A thumb on this button releases the robot's gripper. It slides toward the axis of a ring 67 mm across and takes a sprung latch plate with it.

Distances are from the ring's axis. The button's way in the ring is an oblong hole, 15.6 wide and 6.6 high with round ends, whose flat floor is 17.2 from the axis. The latch hangs on a 3 mm pin that crosses the button upright, 26 from the axis when shut. Release takes 3 mm of travel, and the button itself must stop the latch there.

Two springs stand on the floor, 9 mm apart, and push the button outward. They are 3.5 across, 25 long when free, 1.16 N/mm each, and must be 16 long when shut to give the latch its 21 N.

Dry room, gloved hands, a few presses a day. 1,000 a year.

Stroke and springs settle the length. The back stands 20.2 from the axis, so it meets the floor after exactly 3 mm. The springs need 16 mm when shut, so they sink 13 into the button, in holes of 3.8 that also keep them straight. The front stands 4 mm out of the ring, which makes the button 17.3 long and leaves 4.3 in front of the springs. If it stood only 2 mm out, after 3 mm it would lie 1 mm inside the ring, in a hole 6.6 high where a gloved thumb can't follow, and the latch might not release. With 4 mm, 1 mm still stands proud when it is pressed home.

Pressed home, the springs push with 2 x 12 x 1.16 = 28 N, which a thumb can manage.

The outline is the hole's, less 0.08 all round: 15.44 x 6.44. The round ends follow the springs and leave 1.3 mm of wall beside them. The pin is pressed into a 2.98 hole in the middle, 1.1 from each spring hole.

I mill it from 6061 bar and anodise it, so that it slides on the ring without galling.

The model, in build123d:

```python
"""Changer button. The ring's axis is the z axis, the front faces -y, and z = 0 lies 121.5 above the button's middle."""

import math
from collections import namedtuple
from build123d import *

def polar(radius, degrees, centre=(0, 0)):
    return centre[0] + radius * math.cos(math.radians(degrees)), centre[1] + radius * math.sin(math.radians(degrees))


def arcs_round(circles):
    """Start, middle and end of each arc of a line drawn taut, anticlockwise, round circles (u, v, radius); a negative radius is a hollow."""
    leaving = [math.degrees(math.atan2(v2 - v1, u2 - u1) - math.acos((r1 - r2) / math.hypot(u2 - u1, v2 - v1)))
               for (u1, v1, r1), (u2, v2, r2) in zip(circles, [*circles[1:], circles[0]])]
    arcs = []
    for (u, v, r), start, end in zip(circles, [leaving[-1], *leaving], leaving):
        sweep = (end - start) % 360 if r > 0 else -((start - end) % 360)
        arcs.append([polar(r, start + sweep * share, (u, v)) for share in (0, 0.5, 1)])
    return arcs


def inset(circles, by):
    return [(u, v, r - by) for u, v, r in circles]


def outline(circles):
    """The face inside that line."""
    arcs = arcs_round(circles)
    with BuildSketch(mode=Mode.PRIVATE) as sketch:
        with BuildLine():
            for arc, following in zip(arcs, [*arcs[1:], arcs[0]]):
                ThreePointArc(*arc)
                Line(arc[2], following[0])
        make_face()
    return sketch.face()


Cut = namedtuple("Cut", "name kind side level spots d depth fine", defaults=[0])  # fine: the pitch of a fine thread
PITCH = {2: 0.4, 2.5: 0.45, 3: 0.5, 4: 0.7, 5: 0.8, 6: 1, 8: 1.25, 10: 1.5}
LEAD_IN = 0.5
TAP_RUNOUT = 2.5
DRILL_POINT = 140


def point(side, level, spot=(0, 0)):
    u, v = spot
    return Vector(*{"X": (level, u, v), "Y": (u, level, v), "Z": (u, v, level)}[side[1]])


def sign(side):
    return int(side[0] + "1")


def on(side, level, spot=(0, 0)):
    """A place on that side with z pointing out of it, and x along the spot's first coordinate."""
    return Plane(point(side, level, spot), point(side, 0, (1, 0)), point(side, sign(side))).location


def drilled(d, depth):
    return [(d / 2, -depth), (0, -depth - d / 2 / math.tan(math.radians(DRILL_POINT / 2)))]


def pitch_of(c):
    return c.fine or PITCH.get(c.d, 0)


def tool_of(c):
    """What one cut takes away."""
    r, core = c.d / 2, c.d - pitch_of(c)
    with BuildPart() as tool:
        if c.kind in ("face", "pocket"):
            plane = Plane(point(c.side, c.level), point(c.side, 0, (1, 0)), point(c.side, -1 if "Y" in c.side else 1))
            extrude(plane * outline(c.spots), amount=c.depth, dir=point(c.side, -sign(c.side)))
        else:
            section = {
                "drill": [(r, 0), *drilled(c.d, c.depth)],
                "ream": [(r, 0), (r, -c.depth), (r - 0.1, -c.depth), *drilled(c.d - 0.2, c.depth + 0.6)],
                "tap": [(r, 0), (r, -c.depth), (core / 2, -c.depth), *drilled(core, c.depth + TAP_RUNOUT * (c.d - core))],
                "seat": [(r + LEAD_IN, 0), (r, -LEAD_IN), (r, -c.depth), (0, -c.depth)],
                "sink": [(r, 0), (0, -r)],
            }.get(c.kind, [(r, 0), (r, -c.depth), (0, -c.depth)])  # "bore" and "spot" have a flat floor
            with BuildSketch(Plane.XZ):
                Polygon(*section[::-1], (0, 0), align=None)
            revolve(axis=Axis.Z)
    return [tool.solid()] if c.kind in ("face", "pocket") else [on(c.side, c.level, s) * tool.solid() for s in c.spots]


def cut(*cuts):
    add([tool for c in cuts for tool in tool_of(c)], mode=Mode.SUBTRACT)


PIN_FIT = -0.02
CHANGER_D = 67
BUTTON_LEVEL = -121.5
LATCH_PIN_Y = -26
BUTTON_BACK = -20.2
BUTTON_PROUD = 4  # out of the ring when shut: the stroke of 3, and 1 that a gloved thumb can still press
SPRING_D = 3.5
SPRING_HOLE = 13
SPRING_SPOTS = [(-4.5, BUTTON_LEVEL), (4.5, BUTTON_LEVEL)]
BUTTON_HOLE = [(*spot, 3.3) for spot in SPRING_SPOTS]
Slab = namedtuple("Slab", "axis low high edge cuts")  # an outline between two levels along an axis
CHANGER_BUTTON = Slab("Y", -CHANGER_D / 2 - BUTTON_PROUD, BUTTON_BACK, inset(BUTTON_HOLE, 0.08), [
    Cut("SPRINGS", "spot", "+Y", BUTTON_BACK, SPRING_SPOTS, SPRING_D + 0.3, SPRING_HOLE), Cut("PIN", "ream", "+Z", BUTTON_LEVEL + 3.3, [(0, LATCH_PIN_Y)], 3 + PIN_FIT, 7)])


def slab(s):
    return tool_of(Cut("", "pocket", "+" + s.axis, s.high, s.edge, 0, s.high - s.low))


s = CHANGER_BUTTON

with BuildPart() as piece:
    add(slab(s))
    if s.cuts:
        cut(*s.cuts)

result = piece.part
```
